This part forms the front, top and side walls of a bench vacuum pump's case. Measure from the case's middle (front negative) and the bench.

- **Base:** 333 x 200 mm, rim at 62, with a lip 2.8 high set in 1.6. Its screw posts end at 65; their 4.2 mm screws rise at (0, -90), (±120, -90) and (±157, 72).
- **Rear panel:** joins at +85, lapping inside.
- **Controls:** 45° panel centred at -97, 258 high. Gauge 63, rim 70, in the middle; 96 to each side and 8 upslope, an M16 regulator left and a 22 mm button right.
- **Top, 308 high:** M6 handle screws at ±57.5; M12 inlet 52 left, 42 behind.
- **Walls:** M4 screws, left at 130 and 198 high; right at 108 and 187, each at 0 and ±61.

Lifting puts 471 N into the top through a 270 mm wide steel plate. Mains inside, ethanol outside. Reach at most 170 forward. 1,500 a year.

The gauge's rim reaches 97 + 35 x cos 45° = 122 mm in front of the middle, but the base ends at 100. The panel therefore ends in a brow that overhangs the lower front by 32 mm.

Drawn upward, the moulding would lock on its tool under that brow. I draw it forward, and the open rear lets the core out. The holes in top and sides lie across this draw, so they are drilled in a jig. The pilot holes of the screw bosses lie across it too, and the two bosses on the side walls would hold the core back. A slide drawn down through the open underside therefore shapes all five bosses.

The material is flame-retardant ABS, because there is mains inside. Walls are 3 mm, with 0.6° draft. The front is bowed, and dished under the brow at 96 mm radius.

Along the lower and rear edges the wall thins to an outer lip of 1.4 mm, which covers the lips of base and rear panel.

Five bosses take the base's screws, three in front of the handle and two behind it. If they carry the whole lift, the rear two hold most: 471 x 90 / (90 + 72) / 2 = 131 N each.

The model, in CadQuery:

```python
"""Cover."""

from math import radians, sqrt, tan
import cadquery as cq

CASE_W, CASE_D, CORNER, WALL, DRAFT = 333, 200, 15, 3, 0.6
SEAM_Z = 62
SHOULDER_Z = 305
TOP_Z = 308
CROWN_W = 276
BOW, SCOOP_R, SCOOP_Z, BLEND_R, EDGE_R = 32, 96, 146, 30, 7
PANEL_Y, PANEL_Z = -97, 258  # middle of the gauge, on a 45 degree panel
BACK_Y = CASE_D / 2 - CORNER  # the back is a moulding of its own, so that the brow's core can draw
LAP = 3
PLAY = 0.2
POST_XS, POST_Y, POST_Z, BOSS_H, PILOT = (-120, 0, 120), 90, SEAM_Z + LAP, 15, 3.4
SIDE_POST = (157.3, 72)  # a screw near each rear corner of the cover, so that the handle lifts between its screws
POSTS = [*[(x, -POST_Y, 180) for x in POST_XS], *[(s * SIDE_POST[0], SIDE_POST[1], -90 * s) for s in (-1, 1)]]
HANDLE_L = 137
HANDLE_LEG = 22
HANDLE_HOLES = [(s * (HANDLE_L - HANDLE_LEG) / 2, 0) for s in (-1, 1)]
CADDY_Z = 119
CADDY_HOLES = [(y, CADDY_Z + z) for z in (68, -11) for y in (-61, 0, 61)]
CONTROL_X = 96
CONTROL_UP = 8
GAUGE_D = 63
BUTTON_D = 22
REG_NECK = 16
INLET_AT = (-52, 42)
INLET_THREAD = 12
HOLDER_ZS = (130, 198)
LEAN = tan(radians(DRAFT))
TOP = cq.Plane(origin=(0, 0, TOP_Z), xDir=(1, 0, 0), normal=(0, -LEAN, 1))
RIGHT = cq.Plane(origin=(CASE_W / 2, 0, 0), xDir=(LEAN, 1, 0), normal=(1, -LEAN, 0))
LEFT = cq.Plane(origin=(-CASE_W / 2, 0, 0), xDir=(LEAN, -1, 0), normal=(-1, -LEAN, 0))
PANEL = cq.Plane(origin=(0, PANEL_Y, PANEL_Z), xDir=(1, 0, 0), normal=(0, -1, 1))
COVER_HOLES = [
    (PANEL, [(0, 0)], GAUGE_D + 0.6),
    (PANEL, [(-CONTROL_X, CONTROL_UP)], REG_NECK + 0.4),
    (PANEL, [(CONTROL_X, CONTROL_UP)], BUTTON_D + 0.4),
    (TOP, HANDLE_HOLES, 6.6),
    (TOP, [INLET_AT], INLET_THREAD + 0.5),
    (RIGHT, CADDY_HOLES, 4.5),
    (LEFT, [(0, z) for z in HOLDER_ZS], 4.5),
]


def hood(inset):
    """The form of cover and back, inset from the outer skin."""
    def roof(z, r, rear):
        panel = PANEL_Z - PANEL_Y - inset * sqrt(2)
        y = (z - inset - panel) / (1 - LEAN)
        points = [(y, panel + y), (-CASE_D, panel - CASE_D), (-CASE_D, 0), (CASE_D, 0), *rear]
        return (
            cq.Workplane("YZ", origin=(-CASE_W, 0, 0))
            .polyline(points).close()
            .extrude(2 * CASE_W)
            .edges(cq.selectors.NearestToPointSelector((0, y, panel + y)))
            .fillet(r - inset)
        )

    ramp = [(CROWN_W / 2 + 18, -inset - 12), (CROWN_W / 2 + 18, -inset - 6), (CROWN_W / 2 - 6, 2 - inset)]
    ridge = (
        cq.Workplane("XZ", origin=(0, CASE_D / 2 - EDGE_R, 0))
        .polyline([*ramp, *[(-x, z) for x, z in ramp[::-1]]]).close()
        .extrude(1.5 * CASE_D - EDGE_R)
        .rotate((0, 0, 0), (1, 0, 0), DRAFT)
        .translate((0, 0, TOP_Z))
    )
    crown = roof(
        TOP_Z, 2 * BLEND_R, [(CASE_D, TOP_Z - inset - 60), (BACK_Y, TOP_Z - inset + BACK_Y * LEAN)]
    ).intersect(ridge)

    # The case's outline from above
    front, rear = (CASE_W / 2 - CORNER + s * BACK_Y * LEAN for s in (-1, 1))
    body = (
        cq.Workplane("XY", origin=(0, 0, SEAM_Z - inset))
        .moveTo(-front, -BACK_Y)
        .threePointArc((0, -BACK_Y - BOW), (front, -BACK_Y))
        .lineTo(rear, BACK_Y)
        .lineTo(-rear, BACK_Y)
        .close()
        .offset2D(CORNER - inset)
        .extrude(TOP_Z)
        .intersect(roof(SHOULDER_Z, BLEND_R, [(CASE_D, SHOULDER_Z - inset + CASE_D * LEAN)]))
    )
    body = (
        body.faces().filter(lambda f: abs(f.normalAt().z) < 1e-3)
        .edges().filter(lambda e: e.BoundingBox().zmin > SCOOP_Z)
        .fillet(EDGE_R - inset)
    )

    y, r = -CASE_D / 2 - SCOOP_R, SCOOP_R + inset
    scoop = (
        cq.Workplane("YZ", origin=(-CASE_W, 0, 0))
        .moveTo(y + r, 0)
        .lineTo(y + r, SCOOP_Z)
        .threePointArc((y, SCOOP_Z + r), (y - r, SCOOP_Z))
        .lineTo(y - r, 0)
        .close()
        .extrude(2 * CASE_W)
    )
    return body.cut(scoop).union(crown)


def behind(y):
    return cq.Workplane("XY").box(2 * CASE_W, CASE_D, 2 * TOP_Z, centered=(True, False, False)).translate((0, y, 0))


# Cover and back as one, with the rebate for the base's lip
hollow = hood(WALL)
brow = hollow.edges().filter(
    lambda e: e.BoundingBox().ymin < -CASE_D / 2 - WALL and e.BoundingBox().zmin < SCOOP_Z + 1
)
rebate = hood((WALL - PLAY) / 2)
cover = (
    hood(0)
    .cut(brow.fillet(WALL))
    .cut(rebate.intersect(cq.Workplane("XY").box(2 * CASE_W, 2 * CASE_D, POST_Z, centered=(True, True, False))))
)

# Screw bosses
to_wall = CASE_D / 2 - WALL - POST_Y
boss_outline = (
    cq.Sketch()
    .polygon([(-4.6, -4.7), (4.6, -4.7), (4.9, to_wall + 1), (-4.9, to_wall + 1), (-4.6, -4.7)])
    .vertices("<Y")
    .fillet(4)
)
boss = (
    cq.Workplane(cq.Plane(origin=(0, 0, BOSS_H), xDir=(-1, 0, 0), normal=(0, 0, -1)))
    .placeSketch(boss_outline)
    .extrude(BOSS_H, taper=DRAFT)
)
pilot = cq.Solid.makeCone((PILOT + 0.1) / 2, (PILOT - 0.2) / 2, BOSS_H)
slot = cq.Workplane("XY").center(0, to_wall - 1.4).rect(5.4, 3.2).extrude(BOSS_H, taper=DRAFT)
for x, y, angle in POSTS:
    at = cq.Location((x, y, POST_Z), (0, 0, 1), angle)
    cover = cover.union(boss.val().moved(at)).cut(pilot.moved(at)).cut(slot.val().moved(at))

# Open the rear, with a lap for the back
cover = cover.cut(behind(BACK_Y)).cut(rebate.intersect(behind(BACK_Y - LAP)))

for plane, points, d in COVER_HOLES:
    cover = cover.cut(
        cq.Workplane(plane).workplane(offset=-WALL - 1).pushPoints(points).circle(d / 2).extrude(WALL + 2)
    )

result = cover
```
